Along each side of a 6.6 m laser cutter bed runs a guide rail with a gear rack beside it; this part carries both over the middle 2200 mm. It lies on a 60 mm wide steel frame member, with outer faces flush, and rail and rack must run on from its neighbours without a step. The 20 mm wide rail is centred 30 mm in from the outer face. Its M5 screws are 120 mm apart, starting at the middle, and its bearing blocks clear the rail's base by 4.5 mm. The 20 x 20 mm rack lies against the outer face, top level with the rail's base. Its M6 screws sit 8 mm lower, 88 mm apart, starting 28.8 mm either side of the middle. A block presses down with about 620 N, and the rack takes 1350 N lengthwise. 40 a year are needed.

Straightness across three lengths is the real demand, and welding would spoil it. So I weld on an oversize S235 bar and mill the top, shoulder and rack face only when the whole bed is joined. All three lengths are then cut in one line.

The finished section is 50 x 20 mm, with a shoulder 10 mm wide and 3 mm high along the inner edge. The rail is pushed against this shoulder, which sets it straight without measuring. At 3 mm it stays 1.5 mm below the passing blocks.

Nineteen M5 threads go through the full 20 mm. The 26 M6 holes for the rack are blind: 10 mm of thread and 13 mm of drilling, which stops 14.5 mm short of the rail's holes. The milled faces stay bright and are oiled, since paint would upset the fit.

The model, in CadQuery:

```python
"""Middle seat. Its origin is the middle of its underside; the outer face is at y = -25, and the rail's base at z = 20."""

import math
import cadquery as cq

PITCH = {3: 0.5, 4: 0.7, 5: 0.8, 6: 1, 8: 1.25, 10: 1.5, 16: 2}
SECTION, BED_W = 2200, 2200
POST = 60
SIDE_Y = (BED_W - POST) / 2
SEAT_W, SEAT_H, SHOULDER_H = 50, 20, 3
SEAT_Y = (BED_W - SEAT_W) / 2
RAIL_PITCH = 60
GUIDE_20 = dict(rail=(20, 17.5), screw=5, hole=6, sink=(9.5, 8.5), block=(78, 44, 30), holes=(36, 32), depth=6)
U_RAIL_SCREWS = [2 * RAIL_PITCH * k for k in range(-24, 25)]
MODULE = 1.5
RACK_TEETH = 255
RACKS = 4
RACK_HOLE_PITCH = 88
RACK_HOLE_Z = 12
TOOTH = math.pi * MODULE
RACK_SCREWS = [round((n - 1.5) * RACK_TEETH * TOOTH + (k - 6.5) * RACK_HOLE_PITCH, 1) for n in range(RACKS) for k in range(14)]


def tapped(body, d, plane, mouths, depth):
    """Blind threads, with the tap drill three pitches deeper."""
    return (
        body.copyWorkplane(plane)
        .pushPoints(mouths).circle(d / 2).cutBlind(-depth)
        .copyWorkplane(plane)
        .pushPoints(mouths).circle((d - PITCH[d]) / 2).cutBlind(-(depth + 3 * PITCH[d]))
    )


SHOULDER_Y = SEAT_Y - SIDE_Y + GUIDE_20["rail"][0] / 2


def within(xs):
    return [x for x in xs if abs(x) < SECTION / 2]


# the HGR20 rail's reference edge
shoulder = (
    cq.Workplane("XY", origin=(0, SHOULDER_Y, SEAT_H))
    .box(SECTION, SEAT_W / 2 - SHOULDER_Y, SHOULDER_H, centered=(True, False, False))
)

seat = (
    cq.Workplane("XY")
    .box(SECTION, SEAT_W, SEAT_H, centered=(True, True, False))
    .union(shoulder)
    .copyWorkplane(cq.Workplane("XY"))
    .pushPoints([(x, SEAT_Y - SIDE_Y) for x in within(U_RAIL_SCREWS)])
    .circle(5 / 2)
    .cutBlind(SEAT_H)
)

outer_face = cq.Workplane("XZ", origin=(0, -SEAT_W / 2, 0))
mouths = [(x, RACK_HOLE_Z) for x in within(RACK_SCREWS)]
result = tapped(seat, 6, outer_face, mouths, 10)
```
